This part joins a linear motor's windings and is cast into its resin; 300 a year.

Datum: centre of the core's back face, x along it, z up. Six identical coils sit at x ±12.5, ±37.5 and ±62.5, ending at y -26.2. From each, two 1 mm wires run straight to y -29.8 at z -27, 4.6 mm apart. From -x they are U, reversed V, W, reversed U, V, reversed W: two in series per phase, in star, 3 A, 6.7 A peak.

Three thermistors in series have 0.4 mm legs 2.5 mm apart at x 12.5, 37.5 and 62.5, z -10.5, also to y -29.8, and trip at 80 °C. Leads attach at z -5: three phases around x -15, two sensor wires around 15.

The resin ends at x ±82, y -31, z 0 and -36.5. Leave 1.5 mm round the part, except at the leads.

Twelve coil wires and six thermistor legs all point the same way, so a printed circuit board standing across them can take every one in a single push. Its tracks also reverse every other coil, so all six can be wound alike. It is FR4, which stands the 80 °C, with 70 µm copper on both faces for the phase current.

The holes are 1.3 mm for the 1 mm wires and 0.7 mm for the 0.4 mm legs, enough play to line up eighteen wires at once. Between the two rows of holes, 15.5 mm of height stays free for tracks.

The board is 146 x 32.5 mm, from z = -2 to -34.5, which leaves 2 mm of resin above and below. It stands 2 mm off the coils, with 2 mm of resin in front. At 0.8 mm thick, it lets the wires stand 0.8 mm proud for soldering; in the same place, a 1.6 mm board would leave them flush.

CAD program (CadQuery, mm):

```python
"""Winding board. Joins the two coils of each phase and the star point, and takes the leads.

Drawn lying flat: x is the brief's x, y is its z, and z runs toward its -y from the face next to the coils, at y -28.2.
"""

import cadquery as cq


def row(count, pitch):
    return [(i - (count - 1) / 2) * pitch for i in range(count)]


POLE = 15
TOOTH_PITCH = POLE * 5 / 6
YOKE_H = 12
COIL_X = row(6, 2 * TOOTH_PITCH)  # U, -V, W, -U, V, -W
BOARD_L = 146
BOARD_H = 32.5
BOARD_T = 0.8
BOARD_DROP = 2
TAIL_PITCH = 4.6
TAIL_HOLE = 1.3
TAIL_Z = -27
BEAD_H = 3
LEG_PITCH = 2.5
LEG_HOLE = 0.7
BEADS = [(x, BEAD_H / 2 - YOKE_H) for x in COIL_X[3:]]  # in series, one on the end turns of each phase

board = (
    cq.Workplane("XY")
    .center(0, -BOARD_DROP - BOARD_H / 2)
    .rect(BOARD_L, BOARD_H)
    .extrude(BOARD_T)
)
tail_holes = (
    cq.Workplane("XY")
    .pushPoints([(x + u, TAIL_Z) for x in COIL_X for u in row(2, TAIL_PITCH)])
    .circle(TAIL_HOLE / 2)
    .extrude(BOARD_T)
)
leg_holes = (
    cq.Workplane("XY")
    .pushPoints([(x + u, z) for x, z in BEADS for u in row(2, LEG_PITCH)])
    .circle(LEG_HOLE / 2)
    .extrude(BOARD_T)
)

result = board.cut(tail_holes).cut(leg_holes)
```
